On the edge of a cabinet door this part houses a pawl and a pull handle, both 16 mm thick, and carries the outer ends of their pivot pins. From the pawl's pivot at the door's edge, the handle's pivot is 24 mm down, M5 threads in the door are 38 mm up and 50 mm down, and the pins have 8 mm barrels up to 18 mm out, then 6 mm ends. The handle's straight underside, 12 mm below its pivot, starts 12 mm behind it and must stop at rest and after 15° of pull; the pawl's tail, 26 mm forward and 8 mm high with a 3 mm corner, must stop after rising 20°. A 9 mm spring, 22 mm long when fitted, pushes down on the tail with 25 N, 18 mm forward and 9.6 mm out; the door seal loads the pawl with up to 80 N, the cabinet's side lies 26 mm out, and 400 are made a year.

Both pins need support at their outer ends, and both levers need stops, so one block does all of it. It is milled from aluminium bar, 41 × 110 × 25 mm, which stays within the cabinet's side.

A channel 18 mm deep holds the levers and leaves a 7 mm wall with two 6 mm holes for the pins. If the wall took the whole 80 N, the bearing stress would be 80 / (6 × 7) = 1.9 MPa.

The channel's floor is flat in front, which stops the handle at rest, and slopes down at 15° behind, which stops it when pulled. The roof lies 15.6 mm above the pawl's pivot, just where the tail's rounded corner arrives at 20°.

A 10 mm bore runs up from the lower end and stops 30 mm above the pivot. The spring goes in that way, and the last 14 mm guide it. The two M5 screws sit in counterbores 6 mm deep, so their heads don't stand out.

The part in CadQuery (millimetres):

```python
"""Latch body. From the pawl's pivot at the door's edge, x runs forward, y up and z out; sizes named Y and Z lie along x and y."""

from math import cos, radians, sin, tan
import cadquery as cq

PAWL_SWING = 20
HANDLE_Z, LATCH_SWING = -24, 15  # the handle has its own pivot, and lifts the pawl's tail
PIVOTS = [(0, 0), (0, HANDLE_Z)]
SPIGOT = 6
LATCH_T, LATCH_Y, LATCH_Z, LATCH_GAP, LATCH_SINK = 25, (-13, 28), (-60, 50), 18, 6
HEEL = 12 * tan(radians(LATCH_SWING / 2))
LATCH_CHANNEL = [(-25, HANDLE_Z - 12 - (25 + HEEL) * tan(radians(LATCH_SWING))), (HEEL, HANDLE_Z - 12), (40, HANDLE_Z - 12),
                 *[(y, 23 * sin(radians(PAWL_SWING)) + 5 * cos(radians(PAWL_SWING)) + 3) for y in (40, -25)]]  # its floor stops the handle both ways, its roof the pawl
LATCH_HOLES = [(0, -50), (0, 38)]
SPRING_FITTED = 22
SPRING_BORE = 10
SPRING_AT = (18, 8, 9.6)


def latch_outline():
    return (
        cq.Workplane("XY")
        .box(LATCH_Y[1] - LATCH_Y[0], LATCH_Z[1] - LATCH_Z[0], LATCH_T, centered=False)
        .translate((LATCH_Y[0], LATCH_Z[0], 0))
        .edges("|Z")
        .fillet(4)
    )


channel = cq.Workplane("XY").polyline(LATCH_CHANNEL).close().extrude(LATCH_GAP)

spring_bore = (
    cq.Workplane("XZ", origin=(SPRING_AT[0], LATCH_Z[0], SPRING_AT[2]))
    .circle(SPRING_BORE / 2)
    .extrude(-(SPRING_AT[1] + SPRING_FITTED - LATCH_Z[0]))
)

result = (
    latch_outline()
    .cut(channel)
    .faces(">Z")
    .workplane(origin=(0, 0, LATCH_T))
    .pushPoints(PIVOTS)
    .hole(SPIGOT)
    .pushPoints(LATCH_HOLES)
    .cboreHole(5.5, 10, LATCH_SINK)
    .cut(spring_bore)
)
```
